- Passes the drive from an upright shaft to the wheel axle in the swivelling turret of a robot vacuum, at 2 to 1.
- Datum: the axle's centreline, heights measured upward; the shaft's axis crosses it.
- Mates with a 20-tooth PA6 crown gear on the axle, module 0.8. Its face teeth lie between 7.8 and 9.3 mm from the axle's centre.
- Shaft: a knurled 3 mm seat below a 4 mm shoulder at 10.8. It may end anywhere above 5.
- The turret's ceiling is at 11.0. The crown gear's hub reaches up to 4.0 under this part.
- Torque: about 30 mN m when a wall makes the turret swing, 125 if it is wedged and the motor stalls.
- Some hair and dust get in. 100,000 a year.

Two to one against 20 teeth means ten teeth. Ten standard 20° teeth would be undercut, so they are shifted outward by 0.3 module, which thickens their roots to about 1.2 mm. The pinion is 10 mm across.

It is 4.4 mm long although the crown's teeth are only 1.5 mm wide. It overlaps them by more than 1 mm at each end, and the extra length helps to support the loaded tooth. At stall, 125 / 5 = 25 N at a tip gives 25 x 1.76 / (4.4 x 1.2² / 6) = 42 MPa if the whole length shares it. Near the contact it will be higher, so the stalled case must be tested.

Acetal slides well against the PA6 gear. The bore is 2.95 mm, pressed on the knurl up to the shoulder, with a short lead-in on top. That leaves 0.2 mm under the ceiling.

CAD program (build123d, mm):

```python
"""Turret pinion. z is the height above the floor; the axle's centreline, the brief's datum, lies at z = 18."""

from math import acos, cos, degrees, pi, radians, sin, tan
from build123d import *

def polar(r, angle, about=(0, 0)):
    return (about[0] + r * cos(radians(angle)), about[1] + r * sin(radians(angle)))


THIN = 2
DRAFT, FINE = 1, 0.6  # degrees: walls; ribs, bosses and bores
FLOAT = 0.2
SEAT_D = 3
SEAT_L = 7
PRESS = 0.05
CAGE_TOP = 31
PINION, SHIFT, BACKLASH = 10, 0.3, 0.16  # pinions are shifted out and wheels in; backlash in modules
TURRET_M = 0.8
PINION_TOP = CAGE_TOP - THIN - FLOAT
SHAFT_Z = PINION_TOP - 4.4


def discs(d, *places):
    with BuildSketch() as s:
        with Locations(*places or [(0, 0)]):
            Circle(d / 2)
    return s.sketch


def drafted(sketch, z0, z1, draft=DRAFT, mode=Mode.ADD):
    """Extrudes a sketch from height z0 to z1, narrowing on the way by the draft."""
    way = Vector(0, 0, z1 - z0)
    solids = [Solid.extrude(face, way) for face in (Pos(0, 0, z0) * sketch).faces()]
    if draft:
        sides = lambda solid: [f for f in solid.faces() if f.bounding_box().size.Z > way.length / 2]
        solids = [s.draft(sides(s), Plane((0, 0, z0), z_dir=way), draft) for s in solids]
    add(solids, mode=mode)


def sink(sketch, z0, z1, draft=FINE):
    drafted(sketch, z0, z1, draft, Mode.SUBTRACT)


def spur_outline(module, teeth, shift, turn=0):
    """Involute teeth of 20 degrees, one of them centred on the angle turn."""
    pitch, pressure = module * teeth / 2, radians(20)
    base, root, tip = pitch * cos(pressure), pitch + module * (shift - 1.25), pitch + module * (shift + 0.95)
    involute = lambda r: tan(acos(base / r)) - acos(base / r)
    half = lambda r: degrees((pi / 2 + 2 * shift * tan(pressure) - BACKLASH / 2) / teeth + involute(pitch) - involute(max(r, base)))
    foot = root if root > base - 0.1 else base
    with BuildLine() as tooth:
        for side in (-1, 1):
            ThreePointArc(*(polar(r, side * half(r)) for r in (foot, (foot + tip) / 2, tip)))
            if foot > root:
                Line(polar(root, side * half(foot)), polar(foot, side * half(foot)))
        Line(polar(tip, -half(tip)), polar(tip, half(tip)))
        Line(polar(root, half(foot)), polar(root, 360 / teeth - half(foot)))
    with BuildSketch() as s:
        make_face([edge.rotate(Axis.Z, turn + k * 360 / teeth) for k in range(teeth) for edge in tooth.edges()])
    return s.sketch


def shaft_seat(d, z0, z1, tight=PRESS, relief=0.5):
    """A press seat through a hub, entered at z0. A long hub is wider on that side, by the relief."""
    way = 1 if z1 > z0 else -1
    start = z0 + way * max(abs(z1 - z0) - SEAT_L, 0)
    if start != z0:
        sink(discs(d + relief), start, z0, -DRAFT)
    sink(discs(d + 0.5), start, start + 0.3 * way, 45)
    sink(discs(d - tight), start, z1, 0)


with BuildPart() as p:
    drafted(spur_outline(TURRET_M, PINION, SHIFT), SHAFT_Z, PINION_TOP, 0)
    shaft_seat(SEAT_D, PINION_TOP, SHAFT_Z)

result = p.part
```
